On the lower end of an upright shaft at 90,000 rpm, this part clamps the ball bearing and also lifts oil into it. Depths in mm are down from the bearing's lower face.
- Bearing: inner ring 5 bore, 8.5 outside; nothing may touch the outer ring.
- Shaft: ground journal 5.005 down to 3.2, M4 thread from 4.8 to 9.8, where it ends.
- Fixed ring of 11 bore at 1.2 to 7.1.
- Two oily felt tabs, 5.7 apart, at 12.3 to 13.3; they must press lightly on a smooth surface.
- Fixed floor at 18.3.
- The shaft turns clockwise seen from above; drag must not undo the part.
- Tightened from below; must run true and leave metal for balance trimming.
- 3,000 a year.

Spinning can do the pumping. On a cone that widens upward, oil creeps towards the larger end, so the nut grows from 6 mm at its tip to 8.4 mm at the bearing, over 17 mm of length. The top face stays within the inner ring.

The tabs meet the cone where it is about 6.6 mm thick, so each is pressed back by some 0.45 mm. The spanner hexagon, 5 mm across and 3 mm high, lies below them, and the felt runs on a smooth surface.

A thread alone centres poorly at this speed. A bore of 5.015 mm, 3.6 mm deep, therefore fits over the ground journal. The right-hand thread is tightened by drag. The solid tip leaves metal for trimming, and clears the floor by 1.3 mm. Stainless 304 turned from bar needs no coating in the oil.

CAD program (CadQuery, mm):

```python
"""Conical nut, upright: z runs up from its tip, and its top at z = 17 meets the bearing's lower face."""

import math
import cadquery as cq

BEARING_BORE = 5
NUT_H, NUT_TIP_D, NUT_TOP_D, NUT_FLATS, NUT_FLAT_H = 17, 6, 8.4, 5, 3
NUT_PILOT_D, NUT_PILOT_H = BEARING_BORE + 0.015, 3.6  # the ground journal centres the nut
NUT_PILOT_CHAMFER = 0.2
THREAD_D, THREAD_PITCH = 4, 0.7  # M4
TAPPING_DEPTH, TAPPING_DRILLED = 11, 13

# Half section: out, up the outside, down the inside
NUT = [
    (0, 0),
    (NUT_TIP_D / 2, 0),
    (NUT_TOP_D / 2, NUT_H),
    (NUT_PILOT_D / 2 + NUT_PILOT_CHAMFER, NUT_H),
    (NUT_PILOT_D / 2, NUT_H - NUT_PILOT_CHAMFER),
    (NUT_PILOT_D / 2, NUT_H - NUT_PILOT_H),
    (0, NUT_H - NUT_PILOT_H),
]

nut = cq.Workplane("XZ").polyline(NUT).close().revolve(360, (0, 0, 0), (0, 1, 0))

# for a socket from below, before the felt and the floor are fitted
flats = (
    cq.Workplane("XY")
    .circle(NUT_TOP_D)
    .polygon(6, NUT_FLATS / math.cos(math.radians(30)))
    .extrude(NUT_FLAT_H)
    .rotate((0, 0, 0), (0, 0, 1), 30)
)
nut = nut.cut(flats)

# The blind tapped hole
nut = (
    nut.faces(">Z").workplane(origin=(0, 0, NUT_H))
    .hole(THREAD_D, TAPPING_DEPTH)
    .faces(">Z").workplane(origin=(0, 0, NUT_H))
    .hole(THREAD_D - THREAD_PITCH, TAPPING_DRILLED)
)

result = nut
```
